Design the piece that holds a desk robot's waist servo on top of its column. Datum: the middle of the servo's case, on its vertical shaft.

- Column: its top is 60 mm below, 26 mm wide, from 28 mm in front to 27 mm behind. A spigot on it, centred on the shaft's axis, is 19.6 x 49.6 mm and 18.5 mm high, with M3 pilot holes in its sides 14 mm up, 21.5 mm before and behind the axis.
- Servo: 25 mm wide, 34 high, 10 mm ahead of the shaft and 35 behind, with a rib 14 x 1 mm on top. M2 holes lie 10.25 mm either side, 29 mm back on top and 32.75 mm underneath. Its plug, 15 mm back and 5.2 mm to the right, needs 9.5 mm below the case.
- A 23 mm wide strap round the servo's nose reaches 31.5 mm down and swings ±60°. Its lower screws, on a 14 mm circle, are driven from below.

Loads: 25 N sideways, 264 mm up; 1.96 N m of twist. 50 a year.

The strap needs the whole front of the servo free, so I can only hold the tail. A sleeve 32 mm wide grips the last 15 mm of the case, with 0.2 mm of play a side and 3.3 mm side walls, and four M2 screws keep the servo in.

Below it a stem 22 mm wide runs down to a cap that fits over the column's spigot. The cap's side walls are 3 mm, its play is 0.2 mm a side, and four countersunk cross screws hold it. The stem is hollowed to 12.1 mm round the shaft, which clears the strap to 63° each way, and the floor lies 1 mm under the strap. A notch to the right lets the plug and its lead out. A Ø21 mm bore through the cap's roof reaches the strap's lower screws before the mount goes on the column.

It is printed in PETG on its front. The sleeve then stands upright without support inside, and the layers run up the stem, along the pull of the sideways load. Only the cap lies on the bed: the stem starts 35 mm above it and the sleeve 48 mm, so both need support beneath.

The part in build123d (millimetres):

```python
"""Waist mount."""

from build123d import *

WAIST_Z = 223
WAIST_TRAVEL = 60
SLIP, SEAM = 0.2, 0.3
M3_CLEAR = 3.4
M3_SINK = 6.8
M2_CLEAR = 2.3
M2_SINK = 4
SERVO_W = 25
SERVO_H = 34
RIB_W = 14
RIB_H = 1
HORN_D = 20
CASE_X = 10.25
CASE_Y_TOP = 29
CASE_Y_BOTTOM = 32.75
PORT_X = 5.2
PLUG_W = 8.6
DISC_ACCESS = HORN_D + 1  # a bore that lets the strap's four lower screws through
SLEEVE_W, SLEEVE_FROM, SLEEVE_TO, SLEEVE_WALL, SLEEVE_ROUND, SLEEVE_EDGE = 32, 20, 37, 2.5, 1.5, 0.5
SLEEVE_TOP = SERVO_H / 2 + SLEEVE_WALL
STRAP_W = 23
STRAP_ROOM, OVERRUN, LEAD_ROOM = 0.6, 3, 9.5  # play round the strap, degrees free beyond the travel, room under the servo for plug and lead
STEM_W, STEM_BACK, STEM_WAIST = 26, 27, 22
COLUMN_TOP = 163
COLUMN_FRONT = 28
COLUMN_ROUND = 3
COLUMN_WALL = 3
SPIGOT_H = 18.5
SOCKET_BACK_WALL = 2
CAP_H, CAP_SCREW_Z, CAP_SCREW_Y, CAP_ROUND, STEM_BLEND = 22, 177, 21.5, 4, 6
WAIST_STRAP_LOW = 31.5
WAIST_STEM_FRONT = 7
WAIST_LEAD_FROM = 12
HIGH = (Align.CENTER, Align.CENTER, Align.MAX)
SIDES = (-1, 1)


def seat(point, out):
    """Where a screw's head bears; z points out of the work."""
    return Plane(origin=point, z_dir=out).location


def moved(by, seats):
    return [by * s for s in seats]


def block(xs, ys, zs, mode=Mode.ADD):
    with Locations((min(xs), min(ys), min(zs))):
        Box(*(abs(b - a) for a, b in (xs, ys, zs)), align=Align.MIN, mode=mode)


def span(width):
    return -width / 2, width / 2


def bore(seats, d, depth, above=0):
    with Locations(*[s * Pos(0, 0, above) for s in seats]):
        Cylinder(d / 2, depth + above, align=HIGH, mode=Mode.SUBTRACT)


def countersink(seats, depth, clear=M3_CLEAR, sink=M3_SINK, above=4):
    with Locations(*seats):
        Cone(clear / 2, sink / 2, (sink - clear) / 2, align=HIGH, mode=Mode.SUBTRACT)
    bore(seats, clear, depth)
    bore(seats, sink, 0, above)


def case_seats(side):
    return [seat((s * CASE_X, CASE_Y_TOP if side > 0 else CASE_Y_BOTTOM, side * SLEEVE_TOP), (0, 0, side)) for s in SIDES]


PROUD = 0.5  # the side screws stand a little out of their countersinks
CAP_SEATS = [seat((s * (STEM_W / 2 + PROUD), y * CAP_SCREW_Y, CAP_SCREW_Z), (s, 0, 0)) for s in SIDES for y in SIDES]


def sleeve(travel, floor, notch_from):
    """Cuts the servo's pocket, its screw holes, the way for its plug and lead, and the room in which the strap swings."""
    half, swing = SERVO_H / 2, STRAP_W / 2 + STRAP_ROOM
    block(span(SERVO_W + 2 * SLIP), (0, SLEEVE_TO), (-half, half + SLIP), Mode.SUBTRACT)
    block(span(RIB_W + 2 * SLIP), (0, SLEEVE_TO), (half, half + RIB_H + SLIP), Mode.SUBTRACT)
    with BuildSketch(Plane.XZ.offset(-SLEEVE_FROM)) as mouth:
        with Locations((0, 0.6)):
            Rectangle(SERVO_W + 2 * SLIP + 1, SERVO_H + SLIP + 0.2)
    extrude(mouth.sketch, amount=-0.6, taper=45, mode=Mode.SUBTRACT)
    block([v - PORT_X for v in span(PLUG_W + 1)], (0, SLEEVE_FROM), (-half - LEAD_ROOM, -half), Mode.SUBTRACT)
    with BuildSketch(Plane.YZ.offset(-PORT_X)) as notch:
        with Locations((SLEEVE_FROM, -half)):
            Rectangle(SLEEVE_FROM - notch_from, LEAD_ROOM, align=Align.MAX)
        fillet(notch.vertices().group_by(Axis.Y)[0], 2)
    extrude(notch.sketch, amount=-SLEEVE_W, mode=Mode.SUBTRACT)
    with BuildSketch(Plane.XY.offset(floor)) as swept:
        Circle(swing)
        for s in SIDES:
            Rectangle(2 * swing, STRAP_W, rotation=s * (travel + OVERRUN), align=(Align.CENTER, Align.MAX))
    extrude(swept.sketch, amount=-floor, mode=Mode.SUBTRACT)
    for side in SIDES:
        countersink(case_seats(side), SLEEVE_WALL + SLIP, M2_CLEAR, M2_SINK, above=25)


foot = COLUMN_TOP - WAIST_Z
top, half = foot + CAP_H, SERVO_H / 2
with BuildPart() as part:
    with BuildSketch(Plane.YZ) as side:
        Polygon((-COLUMN_FRONT, foot), (STEM_BACK, foot), (STEM_BACK, -half), (WAIST_STEM_FRONT, -half), (WAIST_STEM_FRONT, top), (-COLUMN_FRONT, top), align=None)
        fillet(side.vertices().filter_by(lambda v: abs(v.X - WAIST_STEM_FRONT) + abs(v.Y - top) < 0.01), STEM_BLEND)
        fillet(side.vertices().group_by(Axis.X)[0].sort_by(Axis.Y)[-1], CAP_ROUND)
    extrude(amount=STEM_W / 2, both=True)
    fillet(part.edges().filter_by(Axis.Z).group_by(Axis.Y)[0], COLUMN_ROUND)
    with BuildSketch(Plane.XZ) as shoulders:  # the stem is slimmer than the cap, and blends into it
        with Locations((STEM_WAIST / 2, top - 1)):
            Rectangle(STEM_W, -foot, align=Align.MIN)
        fillet(shoulders.vertices().group_by(Axis.X)[0].sort_by(Axis.Y)[0], STEM_BLEND)
        mirror(about=Plane.YZ)
    extrude(amount=SLEEVE_TO, both=True, mode=Mode.SUBTRACT)
    with BuildSketch(Plane.XZ.offset(-SLEEVE_FROM)):
        RectangleRounded(SLEEVE_W, 2 * SLEEVE_TOP, SLEEVE_ROUND)
    extrude(amount=SLEEVE_FROM - SLEEVE_TO)
    fillet(part.edges().group_by(Axis.Y)[-1], SLEEVE_EDGE)
    sleeve(WAIST_TRAVEL, -WAIST_STRAP_LOW - 1, WAIST_LEAD_FROM)
    # socket for the column's spigot, and the way to the strap's lower screws
    block(span(STEM_W - 2 * COLUMN_WALL), (COLUMN_WALL - COLUMN_FRONT, STEM_BACK - SOCKET_BACK_WALL), (foot, foot + SPIGOT_H + SEAM), Mode.SUBTRACT)
    chamfer(part.faces().sort_by(Axis.Z)[0].inner_wires()[0].edges(), 0.5)
    bore([Pos(0, 0, -half)], DISC_ACCESS, -half - foot - SPIGOT_H + 3)
    countersink(moved(Pos(0, 0, -WAIST_Z), CAP_SEATS), COLUMN_WALL + 1)

result = part.part
```
